When a hatch on a sweeper's body shuts, it needs something to land on and something for its lock to catch; this part is both. Measured from the lock's axis, the hatch ends at 54 mm and the fixed panel begins at 57 mm, with their inner faces flush. The lock's cam is 16 mm wide, reaches out to 36 mm, and turns 4.2 mm behind those faces. The lock's nut needs 14 mm of radius. Someone may pull on a locked hatch with 100 N. The same part also backs the two lower corners of the rear door, as a plain stop. It gets wet and dusty. Four per machine makes 800 a year.

The cam turns 4.2 mm behind the panel, so 4 mm sheet fills the gap with 0.2 mm to spare and the hatch doesn't rattle much. I use aluminium 5052, laser cut, with no coating: it stands the wet, and bare metal can be prepared for the adhesive that holds it.

The plate is 70 × 40 mm. It starts 19 mm from the lock's axis, 5 mm clear of the nut, so the cam overlaps it by 17 mm. At the far end 32 mm lies behind the fixed panel, which gives 32 × 40 = 1,280 mm² of bond.

If the 100 N pull acts at the very tip, 38 mm from the panel's edge, the stress is 3,800 / (40 × 4² / 6) = 36 MPa, low for this alloy.

The plain rectangle has 3 mm corners and no hand, so one piece serves both hatches and the rear door's corners.

The part in CadQuery (millimetres):

```python
"""Door keeper, drawn about its own middle: the lock's axis is at x = -54, and the inner faces of hatch and panel lie on z = 0."""

import cadquery as cq

SKIN = 4

length = 70
width = 40

result = (
    cq.Workplane("XY")
    .workplane(offset=-SKIN)
    .rect(length, width)
    .extrude(SKIN)
    .edges("|Z")
    .fillet(3)
)
```
